- Wall of the upright oil tank on a press's pump. Datum: the tank's axis and the top face of the valve block it stands on.
- Each full stroke draws 3.1 litres; the tank must hold at least 4 litres.
- A floor 20 mm thick lies on the block and a lid 10 mm thick closes the top. Both are round discs, cut to suit the tube and welded in.
- The floor's weld must not touch the block's face.
- The lid carries the filler and must be 250 to 330 mm above the block, so that it can be reached over the frame.
- Nearest neighbours: frame posts 107 mm in front of and behind the axis, the pump barrel 88 mm to the right, two oil hoses 86 mm behind the axis, near the lid.
- Vented, no pressure. 500 a year.

With the pump barrel 88 mm away and the hoses 86 mm, a stock tube of 159 mm diameter leaves 8.5 mm and 6.5 mm of air. Its 3.2 mm wall is ample for a vented tank and thick enough for a tight MIG weld.

The tube is 287 mm long. It starts 5 mm above the block, which gives the floor's weld a step to lie in, and ends flush with the lid 292 mm up, inside the height asked for. Between floor and lid 262 mm remain: π/4 x 152.6² x 262 = 4.8 litres. A full stroke leaves 1.7 litres in the tank, which keeps the suction covered.

A tank folded from sheet could hold more in the same gap, but it has long corner seams to keep tight. This one has two round seams, and the tube itself needs nothing but two saw cuts. It is S355, which welds readily, and is painted after welding.

CAD program (FreeCAD, mm):

```python
"""Tank tube; the origin is on its axis at the lower end, 5 mm above the valve block."""

import FreeCAD as App
import Part
from FreeCAD import Vector

TANK_D = 159
TANK_H = 292
TANK_WALL = 3.2
TANK_FOOT = 5

d = TANK_D
wall = TANK_WALL
length = TANK_H - TANK_FOOT

outer = Part.makeCylinder(d / 2, length)
inner = Part.makeCylinder(d / 2 - wall, length)

result = outer.cut(inner)
Part.show(result)
```
